- Yearly need: 200,000.
- Front half of a toy robot's right arm. It takes the drive from a link and leads a lamp's two wires out at the shoulder.
- Datum: shoulder axis at the seam, forearm upright; x toward the body, y rearward, z up; mm.
- It turns 90° on a post 4.6 to 4.8 across; the body's wall stands at y = -3.1, as the rim of a round shoulder cap, 23.5 across, that the arm must clear.
- Link: 1.6 thick, at y = 0.2 to 1.8, with a 3.9 mm eye centred on (3.5, 5.5). It pushes or pulls with up to 97 N when a child twists the arm.
- Rear half meets it at y = 0, with a 1.9 mm locating peg at (-15.5, -5.8) and a 2.3 x 8 screw from behind at (-14.7, -18.5). The screw's tube, 7.4 across, reaches in to y = -4.7, and its socket takes the tip of this half's boss at y = -3.5. A 3.7 mm hole takes the end of the link's pin.
- Lamp wires: two of 0.8, in a sleeve 5 long, 2.4 x 1.5 in section, just under the hub.
- Hand lens on the axis x = -14.7: flange 17 across, z = -29.2 to -28, notched 2.9 wide at the front.
- Pull on the hand: 90 N.

The 97 N at the link decides the pin. Moulded in one with the arm it costs nothing, and at 3.6 mm across it has 10.2 mm² of section: 97 / 10.2 = 9.5 MPa in shear. Bending strains it more: even if the rear half gave no support, 97 N at the link's middle, 1 mm from the root, makes 97 N mm on a section modulus of 4.6 mm³, or 21 MPa, about half of what ABS yields at. A rib ties its root to the hub. The pin is 2.85 mm long, so its tip passes the link and can seat in the rear half.

The wires must leave without being dragged. The disc's rim is cut away over an arc wide enough for the whole swing, and a small rib below the hub makes a bed for the sleeve, which is glued in and takes the tug instead of the lamp's joints.

The half is a 1.4 mm ABS shell, injection moulded and drawn forward. A 4.6 mm boss takes the screw, a hollow 4 mm post takes the locating peg, and a groove with a 2.7 mm key holds the hand's flange. Cuff plates and slots are raised detail that draws the same way.

The part in CadQuery (millimetres):

```python
"""Right arm front."""

import math
import cadquery as cq

WALL = 1.6
DRAFT = 1  # degrees, on walls
RIB_DRAFT = 0.6  # degrees, on ribs and bosses
RIB = 1.1
GATE_RELIEF = 0.6  # room for the scar of a gate, which stands up to 0.5 proud
PLAY = 0.2  # round the hand's flange in its groove
RUN_PLAY = 0.3
PILOT_D = 1.84
BOSS_D = 4.6
FLANGE_T = 1.2
CAP_R = 11.7
ARM_HANG = 7  # degrees inward as it hangs
DISC_T = 2.9  # of each half
FOREARM_X = 14.7
FOREARM = [(-30.8, 10.2), (-26, 11.7), (-20, 12.3), (-14.5, 11.7), (-10.8, 10.5)]  # (z, radius)
FOREARM_TOP = (-8, 7)
UPPER_ARM_AT, UPPER_ARM, UPPER_ARM_LEAN = (12.5, -9), (9, 14), 20
CUFF = [(-0.5, -15), (-0.5, -26), (12.5, -28.6), (12.5, -10.9)]  # from the forearm's axis
CUFF_SLOTS = [(2, -20.7, 8, 2.3), (5.8, -20.4, 9.6, 2.7)]  # x, z, length, width
CUFF_RISE, RIDGE_RISE, RIDGE_W = 0.6, 1.1, 8
HAND_D = 14.2
HAND_FLANGE_D, HAND_FLANGE_Z, ARM_HUB_D = 17, -29.2, 8
HAND_KEY_W = 2.7  # a rib in each half of the arm stands in a notch of the hand's flange
ARMPIT_RIB = [(1.5, -10), (5.6, -9.8), (5.2, -17)]  # backs the corner that a pull on the hand strains most
ARM_SCREW, ARM_PEG = (FOREARM_X, -3.5, -18.5), (15.5, -5.8)
LINK_PIN_D = 3.6
ARM_LEVER = 6.5
ARM_LEVER_WAY = 116
WIRE_D = 0.8
SLEEVE_WALL = 0.3
SLEEVE_W = 2 * (WIRE_D + SLEEVE_WALL) + 0.2
ARM_SLEEVE_Z = -(ARM_HUB_D + SLEEVE_W) / 2 - 0.05


def tan(degrees):
    return math.tan(math.radians(degrees))


def polar(centre, radius, degrees):
    return centre[0] + radius * math.cos(math.radians(degrees)), centre[1] + radius * math.sin(math.radians(degrees))


def bearing(a, b):
    return math.degrees(math.atan2(b[1] - a[1], b[0] - a[0]))


def bar(points, width):
    """A round-ended strip through the points."""
    sketch = cq.Sketch()
    for a, b in zip(points, points[1:]):
        middle = ((a[0] + b[0]) / 2, (a[1] + b[1]) / 2)
        sketch = sketch.push([middle]).slot(math.dist(a, b), width, bearing(a, b)).reset()
    return sketch.clean()


def block(x0, x1, y0, y1, z0, z1):
    corner = (min(x0, x1), min(y0, y1), min(z0, z1))
    return cq.Workplane("XY", origin=corner).box(abs(x1 - x0), abs(y1 - y0), abs(z1 - z0), centered=False)


def turned(points, plane="XY", at=(0, 0, 0)):
    """A solid of revolution about the plane's upright axis from its profile (radius, height)."""
    return cq.Workplane(plane, origin=at).polyline(points).close().revolve(360, (0, 0, 0), (0, 1, 0))


def peg(d, tip, root, draft=RIB_DRAFT, at=(0, 0, 0)):
    """A round post along y, d across at its tip and wider toward its root."""
    return turned([(0, tip), (d / 2, tip), (d / 2 + abs(root - tip) * tan(draft), root), (0, root)], at=at)


def pivot(d, tip, root, lead, at):
    """A round pin along y, with a lead-in at its tip."""
    return turned([(0, tip), (d / 2 - lead, tip), (d / 2, tip + math.copysign(lead, root - tip)), (d / 2, root), (0, root)], at=at)


def pilot(depth, d=PILOT_D, at=(0, 0, 0)):
    return turned([(0, 0.5), (d / 2 + 0.25, 0.5), (d / 2 + 0.25, 0), (d / 2, -0.4), (d / 2 - (depth - 0.4) * tan(RIB_DRAFT), -depth), (0, -depth)], at=at)


FRONT = block(-90, 90, -90, 0, -90, 150)


def forearm(inset=0):
    """The barrel of the forearm; a negative inset gives the face of its plates."""
    side = [(r - inset, z) for z, r in FOREARM]
    side[0] = (side[0][0] + 0.35 * max(inset, 0), side[0][1] + max(inset, 0))
    top = (FOREARM_TOP[1] - inset / 2, FOREARM_TOP[0] - inset)
    return (
        cq.Workplane("YZ", origin=(FOREARM_X, 0, 0))
        .moveTo(*side[0])
        .spline(side[1:], includeCurrent=True)
        .lineTo(*top)
        .lineTo(0, top[1] + 1)
        .lineTo(0, side[0][1] - 0.7)
        .close()
        .revolve(360, (0, 0, 0), (0, 1, 0))
    )


def arm_skin(inset=0):
    """The front of the arm with its shoulder disc, clear of the cap."""
    upper = (
        cq.Workplane("YZ")
        .ellipseArc(UPPER_ARM[0] - inset, UPPER_ARM[1] - inset, -90, 90, startAtCurrent=False)
        .close()
        .revolve(360, (0, 0, 0), (0, 1, 0))
        .rotate((0, 0, 0), (0, 1, 0), -UPPER_ARM_LEAN)
        .translate((UPPER_ARM_AT[0], 0, UPPER_ARM_AT[1]))
    )
    cap_room = peg(2 * (CAP_R + 0.4 + inset), inset - DISC_T, -16, DRAFT).rotate((0, 0, 0), (0, 1, 0), 180)
    shoulder = peg(2 * (CAP_R - inset), inset - DISC_T, 3, 0).rotate((0, 0, 0), (0, 1, 0), 180)
    return (
        upper.union(forearm(inset))
        .cut(cap_room)
        .union(shoulder)
        .intersect(FRONT.translate((0, 1 if inset else 0, 0)))
    )


ARM_WALL = 1.4
ARM_PIN = polar((0, 0), ARM_LEVER, ARM_LEVER_WAY + ARM_HANG)
WALL_MIDDLE = arm_skin(ARM_WALL / 2)


def fitted(feature):
    """A boss or rib, cut off in the middle of the wall."""
    return feature.intersect(WALL_MIDDLE).solids().sort(lambda solid: solid.Volume())[-1]


def hand_seat():
    neck, groove, low, high = HAND_D / 2 + 0.15, HAND_FLANGE_D / 2 + PLAY, HAND_FLANGE_Z - 0.05, HAND_FLANGE_Z + FLANGE_T + 0.05
    seat = turned([(0, -34), (neck, -34), (neck, low - 0.2), (groove, low), (groove, high), (neck, high + 0.2), (neck, high + 3), (0, high + 3)], "XZ")
    key = block(-HAND_KEY_W / 2, HAND_KEY_W / 2, -HAND_FLANGE_D, -(neck + 0.05), -50, 50)
    scar = HAND_FLANGE_D / 2 + GATE_RELIEF  # a notch on each side of the seam takes the scar of the tip's gate
    return seat.cut(key).union(block(-scar, scar, -WALL, WALL, low, high)).translate((FOREARM_X, 0, 0))


def sector(start, stop, inner, outer):
    return [polar((0, 0), inner, start), polar((0, 0), outer, start), polar((0, 0), outer * 1.5, (start + stop) / 2), polar((0, 0), outer, stop), polar((0, 0), inner, stop),
            polar((0, 0), inner, (start + stop) / 2)]


def arm_shell():
    """What both halves of an arm have in common, as the front one has it."""
    cuff = cq.Sketch().polygon([*CUFF, CUFF[0]]).vertices().fillet(0.8).reset()
    plate = cq.Workplane("XZ", origin=(FOREARM_X, -3, 0)).placeSketch(cuff).extrude(13, taper=DRAFT)
    for x, z, length, width in CUFF_SLOTS:
        plate = plate.cut(cq.Workplane("XZ", origin=(FOREARM_X + x, -1, z)).slot2D(length, width, 90).extrude(15))

    x0, x1, z0, z1 = FOREARM_X + 6, FOREARM_X + 16, CUFF[2][1] + 0.4, CUFF[3][1] - 0.6
    ridge = cq.Workplane("XZ").polyline([(x0, z0), (x1, z0), (x1, z1), (x0, z1)]).close().extrude(RIDGE_W / 2, taper=2)

    floor = turned([(0, -33), (14, -33), (14, HAND_FLANGE_Z + 3.6), (0, HAND_FLANGE_Z + 1.6)], "YZ", (FOREARM_X, 0, 0)).intersect(FRONT)
    armpit_rib = cq.Workplane("XZ", origin=(0, -7, 0)).placeSketch(bar(ARMPIT_RIB, 2.6)).extrude(-7, taper=RIB_DRAFT)
    hub = cq.Workplane("XZ").circle(ARM_HUB_D / 2).extrude(DISC_T - 0.5)
    bore = cq.Workplane("XZ", origin=(0, 1, 0)).circle((BOSS_D + 0.15 + RUN_PLAY) / 2).extrude(6)
    return (
        arm_skin()
        .union(forearm(-CUFF_RISE).intersect(plate))
        .union(forearm(-RIDGE_RISE).intersect(ridge))
        .cut(arm_skin(ARM_WALL))
        .union(fitted(floor))
        .union(fitted(armpit_rib))
        .union(hub)
        .cut(hand_seat())
        .cut(bore)
    )


def wire_notch():
    """Spans the arm's whole swing, so that the rim doesn't drag the lamp's wires."""
    return cq.Workplane("XZ", origin=(0, 1, 0)).polyline(sector(140, 246, 8, 14)).close().extrude(1 + DISC_T - ARM_WALL - 0.1)


def make_left_arm_front():
    peg_at = (ARM_PEG[0], 0, ARM_PEG[1])
    lever_w = LINK_PIN_D + 1.4
    lever = (
        cq.Workplane("XZ")
        .center(*polar((0, 0), ARM_LEVER - 0.6, ARM_LEVER_WAY + ARM_HANG))
        .slot2D(1.2 + lever_w, lever_w, ARM_LEVER_WAY + ARM_HANG)
        .extrude(DISC_T - 0.5)
    )
    return (
        arm_shell()
        .cut(wire_notch())
        .union(fitted(peg(BOSS_D, 0, -12, at=ARM_SCREW)))
        .union(fitted(peg(4, 0, -12, at=peg_at)))
        .union(lever)
        .union(pivot(LINK_PIN_D, DISC_T - 0.05, -1, 0.3, (ARM_PIN[0], 0, ARM_PIN[1])))  # the link's pin; its end stands in the rear half
        .union(block(-1.8, 1.8, 0, 0.5 - DISC_T, ARM_SLEEVE_Z - SLEEVE_W / 2 - 0.05, ARM_SLEEVE_Z - SLEEVE_W / 2 - RIB))  # the wires' sleeve lies between this rib and the hub
        .cut(pilot(7, at=ARM_SCREW))
        .cut(pilot(4.5, 2.1, at=peg_at))
    )


result = make_left_arm_front().mirror("YZ")
```
